In a truck gearbox, two gears that turn freely round a splined shaft face each other 44 mm apart, and this part locks either of them to the shaft, or neither. The shaft has 23 teeth of module 2 and 25°, 50 mm outside; each gear has 18 internal teeth in its face, 10 mm long, 6.9 mm wide with round noses, on a 75 mm bore, with 87.4 mm between their roots and a free relief 7 mm deep behind them. A yoke with two pads 9.2 mm thick, which reaches in to 32.5 mm from the axis, moves it 13 mm each way from the middle while it turns in oil; it carries up to 3,320 N m, the driver matches speeds only roughly, and with two per gearbox 3,000 are needed a year.

Rough engagement means that hard tooth ends hit each other, so the clutch is 16MnCr5: forged, turned, milled, broached and carburized.

Its length of 36 mm leaves 4 mm to each gear in neutral. The 13 mm stroke then puts 9 mm of tooth into mesh.

Both 13 mm collars are 87 mm across and have 18 slots, 7.5 mm wide, which leave 0.6 mm of play. The slots flare by 2 mm on each side at the mouth, so the teeth are pointed and find their way in. At 3,320 N m and a mean radius of 40.5 mm, each tooth carries 4.6 kN if all share.

Between the collars, a groove 10 mm wide gives the pads 0.8 mm of play. Its floor is 62 mm across, clear of the yoke, and leaves 5.8 mm over the spline. Even with the whole torque through that wall, it sees 126 MPa in shear.

The part in CadQuery (millimetres):

```python
"""Sliding clutch."""

from math import acos, cos, degrees, pi, radians, sin, tan
import cadquery as cq


def polar(radius, angle):
    return radius * cos(radians(angle)), radius * sin(radians(angle))


EDGE = 0.8
PRESSURE_ANGLE = 25
SPLINE_MODULE = 2
MAIN_SPLINE = 23
DOGS = 18
DOG_D = 87
DOG_ROOT = 74
DOG_GAP = 7.5
DOG_POINT = 2
CLUTCH_LENGTH = 36
GROOVE_D = 62
GROOVE = 10


def spline_bore(teeth):
    """Outline of the broach for a hub on a hobbed spline."""
    r, slope = SPLINE_MODULE * teeth / 2, radians(PRESSURE_ANGLE)
    radii = r - SPLINE_MODULE + 0.2, r - 0.4, r + 0.8, r + SPLINE_MODULE + 0.2
    rolled = [acos(r * cos(slope) / q) for q in radii]
    flank = [(q, degrees(pi / 2 / teeth + tan(slope) - slope - tan(a) + a)) for q, a in zip(radii, rolled)]
    return [polar(q, k * 360 / teeth + a) for k in range(teeth) for q, a in [(q, -a) for q, a in flank] + flank[::-1]]


def spline_minor(teeth):
    return SPLINE_MODULE * (teeth - 2) + 0.4


def dog_gaps(length):
    """The gaps in a clutch's end; their mouths flare, so that the teeth are pointed and find their way in."""
    slots = (
        cq.Workplane("XY")
        .polarArray(DOG_ROOT / 2 + 10, 0, 360, DOGS)
        .slot2D(20, DOG_GAP)
        .extrude(length)
    )
    mouths = (
        cq.Workplane("XY")
        .polarArray(DOG_ROOT / 2 + 10, 0, 360, DOGS)
        .slot2D(20 + 2 * DOG_POINT, DOG_GAP + 2 * DOG_POINT)
        .extrude(DOG_POINT + 1, taper=45)
    )
    return slots.union(mouths)


COLLAR = (CLUTCH_LENGTH - GROOVE) / 2
bore = spline_minor(MAIN_SPLINE) / 2

# Turned blank, with all but the groove's root edges broken
sleeve = (
    cq.Workplane("XZ")
    .polyline([
        (DOG_D / 2, 0),
        (DOG_D / 2, COLLAR),
        (GROOVE_D / 2, COLLAR),
        (GROOVE_D / 2, COLLAR + GROOVE),
        (DOG_D / 2, COLLAR + GROOVE),
        (DOG_D / 2, CLUTCH_LENGTH),
        (bore, CLUTCH_LENGTH),
        (bore, 0),
    ])
    .close()
    .revolve(360, (0, 0, 0), (0, 1, 0))
    .edges("%CIRCLE")
    .filter(lambda e: abs(e.radius() - GROOVE_D / 2) > EDGE)
    .chamfer(EDGE)
)

# Dogs on both ends
gaps = dog_gaps(COLLAR)
sleeve = sleeve.cut(gaps).cut(
    gaps.rotate((0, 0, 0), (1, 0, 0), 180).translate((0, 0, CLUTCH_LENGTH))
)

# Splined bore
broach = cq.Workplane("XY").polyline(spline_bore(MAIN_SPLINE)).close().extrude(CLUTCH_LENGTH)

result = sleeve.cut(broach)
```
